Angles on a hand-cranked rotary table are read where a turning dial meets this ring, which is fixed to the nose of the worm's sleeve. All heights are from the flange face behind it. The nose is 23.95 mm across, ends at 11.5 mm, and has a flat for a set screw at 3.75 mm. The dial, 55 mm across with a tick every 3 degrees (two minutes of arc each), begins at 15.25 mm. A needle thrust bearing, 30 mm across and with 3 mm of its height to be housed, brings 630 N that must go to the flange and not into the nose. A wave washer of 33 to 39.5 mm diameter presses at 15 mm. An M5 hand lever turns ring and sleeve through 60 degrees with up to 2 Nm. The machine's table lies 28.5 mm from the axis. Readings to 30 seconds are wanted, on 1,500 products a year.

Scale, thrust path and lever seat share one turned steel piece, chrome-plated against coolant and for legible ticks. The rim is 55 mm across, flush with the dial, and clears the machine's table by 1 mm.

Seven ticks stand 5.5 degrees apart. Two dial ticks span 6 degrees, so each step gains half a degree of crank, which is 20 seconds at the table and 0.24 mm on the rim. The ticks are 0.2 mm wide, just finer than that step.

The bearing sits in a recess 31 mm wide and 3 mm deep. Its floor is 12 mm above the flange, 0.5 mm beyond the nose, so the thrust runs through the ring to the flange. The face outside the recess carries the wave washer.

Behind the rim a 40 mm hub, 7.5 mm high, gives 8 mm of wall for the lever's M5 thread and two M4 set screws. One of these sits on the nose's flat and fixes the angle.

The part in build123d (millimetres):

```python
"""Vernier ring. It also takes the worm's thrust from the needle bearing to the flange, so that the shaft nuts set the end play of shaft and sleeve together."""

from build123d import *

EDGE = 0.5
TICK_W, TICK_DEPTH = 0.2, 0.15
NOSE_D = 24
VERNIER_HUB, VERNIER_HUB_L, VERNIER_L, VERNIER_SCREWS, VERNIER_TICKS, VERNIER_STEP = 40, 7.5, 15, (30, -60), 7, 5.5
SHIFT_TURN = 143
SHIFT_D = 5
DIAL_D = 55
THRUST_SINK = (31, 3)


def chamfered(points):
    """The corners of an outline; a third number chamfers that corner."""
    out = []
    for k, point in enumerate(points):
        here = Vector(*point[:2])
        if len(point) == 2:
            out.append(point)
        else:
            out += [tuple(here + (Vector(*points[j][:2]) - here).normalized() * point[2])[:2] for j in (k - 1, (k + 1) % len(points))]
    return out


def section(points, plane=Plane.XZ):
    """A closed outline on a plane; on XZ it is the (radius, z) section of a turned piece."""
    return plane * Face(Wire.make_polygon(chamfered(points)))


def radial(r, turn, z):
    """A place on a cylinder, with its z pointing outward."""
    return Rot(0, 0, turn) * Pos(r, 0, z) * Rot(0, 90, 0)


def tick(r, turn):
    """The section of a tick: a vee in a cylinder."""
    vee = (r - TICK_DEPTH, 0), (r + TICK_DEPTH, -TICK_W), (r + TICK_DEPTH, TICK_W)
    return [tuple(Vector(corner).rotate(Axis.Z, turn))[:2] for corner in vee]


def ticks(r, z, way, marks):
    """Cuts (angle, length) ticks into a cylinder, from its edge at z, upward or downward by way."""
    add([Solid.extrude(section(tick(r, turn), Plane.XY.offset(z)), (0, 0, way * length)) for turn, length in marks], mode=Mode.SUBTRACT)


VERNIER_MARKS = [(90 + (k - 3) * VERNIER_STEP, 4.5 if k % 3 else 6) for k in range(VERNIER_TICKS)]  # 20 seconds a tick

with BuildPart() as ring:
    revolve(section([(NOSE_D / 2, 0, EDGE), (VERNIER_HUB / 2, 0, EDGE), (VERNIER_HUB / 2, VERNIER_HUB_L), (DIAL_D / 2, VERNIER_HUB_L, EDGE),
                     (DIAL_D / 2, VERNIER_L), (NOSE_D / 2, VERNIER_L)]), Axis.Z)
    # Recess for the bearing
    with Locations((0, 0, VERNIER_L)):
        Hole(THRUST_SINK[0] / 2, THRUST_SINK[1])
    with Locations(*[radial(VERNIER_HUB / 2, turn, VERNIER_HUB_L / 2) for turn in VERNIER_SCREWS]):
        Hole(2, VERNIER_HUB / 2)
    with Locations(radial(VERNIER_HUB / 2, SHIFT_TURN, VERNIER_HUB_L / 2)):
        Hole(SHIFT_D / 2, VERNIER_HUB / 2)
    ticks(DIAL_D / 2, VERNIER_L, -1, VERNIER_MARKS)

result = ring.part
```
